Two arms hold each track frame of a 1,000 kg tracked vehicle out from its hull, which makes 800 a year. Each is welded at its inner end to the outer face of a steel mounting flange, and passes through two 6 mm steel frame plates, 57 mm apart, whose common middle lies 180 mm from that face. At a shock of 3 g the worse placed arm carries 12.4 kN there, across its length. Both arms of a frame share this flange. Round each, four M12 screws with 24 mm washers hold it, on an 84 mm square about the arm's axis, and must go in from outside past the arm, in mud and water.

The arm is a cantilever that is loaded up and down by the ground and fore and aft by the track, so a square hollow section suits it better than a flat or an I-section. The moment at the flange is 12.4 kN x 180 mm = 2.23 kN m. A 60 x 60 x 4 mm tube has a section modulus of about 14,900 mm³, which gives 150 MPa. S355 leaves a margin of two, which the weld needs.

The screws limit the size. Past a 60 mm tube each washer has 7 mm of room; a 70 mm tube would leave less than half a millimetre, and none for the weld.

Sawn square to 219.5 mm, it stands 5 mm proud of the outer plate, which gives a ledge for the fillet weld. It has no holes, and is painted with the finished frame. The flange shuts its inner end, so with the outer one open, mud and water would lie in a 52 mm bore that paint hardly reaches. A cap therefore closes it: a 3 mm steel plate, 55 mm square, welded tight all round over the outer end before painting. It leaves 2.5 mm of the tube's wall as a ledge for its weld, and its corners are rounded to 3.5 mm to keep that ledge as wide there. The cap goes on after the flange, so that air driven out by the heat can't blow holes in the weld that carries the load.

The part in build123d (millimetres):

```python
"""Frame tube, along x, with its cap at the outer end, +x. The origin lies on its axis at half its length without the cap, 109.75 mm from the flange's outer face; FRAME_TUBE_X counts from the vehicle's middle. On the vehicle's right side the tube is turned half round about z."""

import math
from build123d import *

TUB_X = 260
HEAVY_R = 6
DOUBLER_T = 19
TRACK_X = 470
FRAME_GAP = 57
FRAME_T = 6
FRAME_FLANGE_T = 11
FRAME_TUBE = 60
FRAME_TUBE_WALL = 4
FRAME_CAP = 55  # leaves a ledge on the tube's end for its weld
FRAME_CAP_T = 3
TUBE = 30
TUBE_WALL = 2.5
TUBE_R = 4


def box_tube(length, start=0, end=0, w=TUBE, h=TUBE, wall=TUBE_WALL, r=TUBE_R):
    """Box section along x, length on its axis; a mitre lengthens the +y side."""
    a, b = (math.tan(math.radians(m)) * w for m in (start, end))
    with BuildPart() as tube:
        with BuildSketch(Plane.YZ):
            RectangleRounded(w, h, r)
            RectangleRounded(w - 2 * wall, h - 2 * wall, r - wall, mode=Mode.SUBTRACT)
        extrude(amount=length / 2 + w, both=True)
        with BuildSketch():
            Polygon((-length / 2 + a, -w), (length / 2 - b, -w), (length / 2 + b, w), (-length / 2 - a, w), align=None)
        extrude(amount=h, both=True, mode=Mode.INTERSECT)
    return tube.part


FRAME_TUBE_X = (TUB_X + DOUBLER_T + FRAME_FLANGE_T, TRACK_X + FRAME_GAP / 2 + FRAME_T + 5)

with BuildPart() as tube:
    add(box_tube(FRAME_TUBE_X[1] - FRAME_TUBE_X[0], w=FRAME_TUBE, h=FRAME_TUBE, wall=FRAME_TUBE_WALL, r=HEAVY_R))
    with BuildSketch(Plane.YZ.offset((FRAME_TUBE_X[1] - FRAME_TUBE_X[0]) / 2)):  # the cap keeps mud and water out
        RectangleRounded(FRAME_CAP, FRAME_CAP, HEAVY_R - (FRAME_TUBE - FRAME_CAP) / 2)
    extrude(amount=FRAME_CAP_T)

result = tube.part
```
